In a robot's wrist a small servo motor drives a toothed belt. This part holds the motor on the aluminium wrist casting and lets the belt be tightened. Datum: the motor's axis in mid-position; "along" is the belt's direction, away from the driven pulley.

- Casting: a flat seat round a window 63 across and 66 along. Four M4 threads at 38 to each side, 5 and -15 along.
- Motor: 60 mm square flange, 7 thick, lying in the window against this part; spigot 50 across and 3 high; four 5.5 mm holes on a 70 circle at 45°. Its screws go in from the motor's side.
- Adjustment: 2 mm either way along the belt.
- Belt pull 87 N at the peak, besides its tension.
- Room on the seat: a pocket 89 across and 67 along, centred on the datum. Its corners are cut off, from 44.5 to each side at 14.5 and -24.5 along, to 31.5 to each side at its two ends.
- Dry, under a cover. 500 a year.

The motor's screws come from behind, so the threads have to be in this part. That decides for steel: 5 mm of S235 gives M5 six turns, where aluminium would want more thickness. An M5 x 12 screw through the 7 mm flange then ends flush.

It is a flat plate, 88 x 62 mm, cut by laser and tapped. It overlaps the window by 12.5 mm on each side, and there it rests on the casting. A 50.2 mm hole centres the motor's spigot, which at 3 mm stays within the plate's thickness.

Four slots, 4.5 mm wide, take the M4 screws and give the 2 mm of travel either way. They lie along the belt, so the motor moves without turning. The corners are cut off, which leaves at least 3.7 mm of metal round slots and threads. Zinc plating keeps it from rusting under the cover.

The part in build123d (millimetres):

```python
"""J5 motor plate."""

import math
from typing import NamedTuple
from build123d import *

PITCH = {3: 0.5, 4: 0.7, 5: 0.8, 6: 1, 8: 1.25, 10: 1.5, 12: 1.75, 16: 2}
CLEAR = {3: 3.4, 4: 4.5, 5: 5.5, 6: 6.6, 8: 9, 10: 11, 12: 13.5, 16: 17.5}
NOTCH = 4
WAYS = {"+x": (1, 0, 0), "-x": (-1, 0, 0), "+y": (0, 1, 0), "-y": (0, -1, 0), "+z": (0, 0, 1), "-z": (0, 0, -1)}
STANDING = (Align.CENTER, Align.CENTER, Align.MIN)


class Holes(NamedTuple):
    """Holes in a face whose normal points out of the metal. kind: drill, ream, tap or spot (flat-bottomed). sink: a countersink's diameter."""

    face: Plane
    at: list
    d: float
    depth: float
    kind: str = "drill"
    through: bool = False
    fine: float = 0
    sink: float = 0

    @property
    def pitch(self):
        return self.fine or PITCH[self.d]

    @property
    def core(self):
        return self.d - 0.2 if self.kind == "ream" else round(self.d - self.pitch + 0.01, 1)

    @property
    def core_depth(self):
        return self.depth + (0 if self.through else 3 * self.pitch if self.kind == "tap" else 1 if self.kind == "ream" else 0)

    def from_behind(self):
        return self._replace(face=flipped(self.face.offset(-self.depth)), at=[(u, -v) for u, v in self.at])

    def places(self, lift=0):
        return [Location(self.face) * Pos(u, v, lift) for u, v in self.at]


class Notch(NamedTuple):
    """A zero mark, cut with its joint's seat: a key that drops into both notches of a joint sets it to zero. The face's x points out of the notch."""

    face: Plane
    length: float
    run: float = 6


def facing(way, x=0, y=0, z=0):
    return Plane((x, y, z), x_dir=(0, 1, 0) if way[1] == "x" else (1, 0, 0), z_dir=WAYS[way])


def flipped(plane):
    return Plane(plane.origin, x_dir=plane.x_dir, z_dir=-plane.z_dir)


def polar(r, angle):
    return r * math.cos(math.radians(angle)), r * math.sin(math.radians(angle))


def circle_of(pcd, count, start=0):
    return [polar(pcd / 2, start + 360 * k / count) for k in range(count)]


def corners(width, height, u=0, v=0):
    return [(u + i * width / 2, v + j * height / 2) for i, j in ((1, 1), (-1, 1), (-1, -1), (1, -1))]


def outline(plane, points, radius=0):
    area = sum(a[0] * b[1] - a[1] * b[0] for a, b in zip(points, [*points[1:], points[0]]))
    with BuildSketch(plane) as sketch:
        with BuildLine():
            Polyline(*points[::1 if area > 0 else -1], close=True)
        make_face()
        if radius:
            fillet(sketch.vertices(), radius)
    return sketch.sketch


def push(sketch, plane, amount, mode=Mode.ADD, taper=0):
    extrude(sketch, amount=abs(amount), dir=plane.z_dir * math.copysign(1, amount), taper=taper, mode=mode)


def rod(plane, d, start, end, mode=Mode.ADD, at=((0, 0),)):
    with Locations(plane.offset(min(start, end))), Locations(*at):
        Cylinder(d / 2, abs(end - start), align=STANDING, mode=mode)


def turn(profile, plane=Plane.XY, mode=Mode.ADD, blend=None):
    """Revolves (radius, height) corners about the plane's normal. blend: {corner's number: radius}."""
    with BuildSketch(Plane(plane.origin, x_dir=plane.x_dir, z_dir=-plane.y_dir)) as section:
        with BuildLine():
            Polyline(*profile, close=True)
        make_face()
        for k, radius in (blend or {}).items():
            fillet(section.vertices().sort_by_distance(profile[k])[0], radius)
    revolve(section.sketch, Axis(plane.origin, plane.z_dir), mode=mode)


def bore(*features, stock=0):
    """Cuts holes, notches and seats. With stock, seats come as cast: smaller and shallower by that much."""
    for f in features:
        if isinstance(f, Holes):
            rod(f.face, f.d, -f.depth, 0, Mode.SUBTRACT, f.at)
            if f.core_depth > f.depth:
                rod(f.face, f.core, -f.core_depth, -f.depth, Mode.SUBTRACT, f.at)
            if f.sink:
                with Locations(*f.places(-f.sink / 2)):
                    Cone(0, f.sink / 2 + 1, f.sink / 2 + 1, align=STANDING, mode=Mode.SUBTRACT)
        elif isinstance(f, Notch):
            with BuildSketch(f.face.offset(1)) as slot:
                with Locations((f.run / 2, 0)):
                    SlotCenterToCenter(f.run, NOTCH)
            push(slot.sketch, f.face, -f.length - 1, Mode.SUBTRACT)
        elif stock:
            rod(f.face, f.d - 2 * stock, -f.depth + (-stock if f.inner is None else stock), 2 * stock, Mode.SUBTRACT)
        else:
            mouth = [(f.d / 2, -f.lead), (f.d / 2 + f.lead, 0)] if f.lead else [(f.d / 2, 0)]
            turn([(0, -f.depth), (f.d / 2, -f.depth), *mouth, (0, 0)], f.face, Mode.SUBTRACT)


class Motor(NamedTuple):
    """The flange's face is z = 0 and the shaft points to +z. Plugs stand on +x: (z, y, diameter, reach, tail); or, with rear, on the encoder's end: (x, y, diameter, height, tail)."""

    frame: float
    flange: float
    spigot: float
    spigot_height: float
    pcd: float
    screw: int
    shaft: int
    shaft_length: float
    body: float
    length: float
    cap: float
    plugs: tuple
    end_thread: int = 0
    rear: bool = False
    bell_step: tuple = None  # the flutes are deeper toward the rear: length, depth

    @property
    def bolts(self):
        return circle_of(self.pcd, 4, 45)

    @property
    def wall(self):
        return self.frame / 10

    @property
    def stator(self):
        return -0.6 * self.body, -self.flange - 2

    @property
    def brake(self):
        return -self.body + self.wall, -0.65 * self.body

    @property
    def encoder(self):
        return -self.length + 5, -self.body - 3

    def plug(self, k):
        """The plane that a plug stands on, and its height."""
        u, y, _, reach, _ = self.plugs[k]
        if self.rear:
            return facing("-z", u, y, -self.length), reach
        root = (self.frame if u > -self.body else self.cap) / 2
        return facing("+x", root, y, u), reach - root

    def lead(self, k):
        """Where the cable leaves a plug, and its direction."""
        (foot, height), (*_, d, _, tail) = self.plug(k), self.plugs[k]
        if not tail:
            return foot.offset(height).origin, foot.z_dir
        return foot.offset(height - d / 2).origin + Vector(tail), Vector(tail).normalized()


MOTOR_60 = Motor(60, 7, 50, 3, 70, 5, 14, 30, 84, 112, 42, ((3, -6, 11, 10, None), (-5, 6, 8, 10, None)), rear=True)
BELT_PITCH = 5
PULLEY_TEETH = 30
J5_BELT = (20, 475)


def belt_centres(teeth, length):
    free = length - BELT_PITCH * (PULLEY_TEETH + teeth) / 2
    step = BELT_PITCH * (PULLEY_TEETH - teeth) / math.pi
    return round((free + math.sqrt(free**2 - 2 * step**2)) / 4, 1)


J5_DRIVE = Plane((belt_centres(*J5_BELT), 67, 0), x_dir=(0, 0, 1), z_dir=(0, 1, 0))
MOTOR_PLATE, PLATE_TRAVEL = 5, 2
J5_PLATE = ((44, -22), (44, 12), (31, 31), (-31, 31), (-44, 12), (-44, -22), (-31, -31), (31, -31))
J5_PLATE_TAPS = Holes(J5_DRIVE, corners(76, 20, 0, -5), 4, 8, "tap", True)


def plate_taps(m):
    return Holes(Plane.XY.offset(MOTOR_PLATE), m.bolts, m.screw, MOTOR_PLATE, "tap", True)


m = MOTOR_60
points = J5_PLATE
taps = J5_PLATE_TAPS

with BuildPart() as plate:
    with BuildSketch():
        add(outline(Plane.XY, points, 5))
        Circle(m.spigot / 2 + 0.1, mode=Mode.SUBTRACT)
        with Locations(*taps.at):
            SlotCenterToCenter(2 * PLATE_TRAVEL, CLEAR[4], rotation=90, mode=Mode.SUBTRACT)
    extrude(amount=MOTOR_PLATE)
    bore(plate_taps(m))

result = plate.part
```
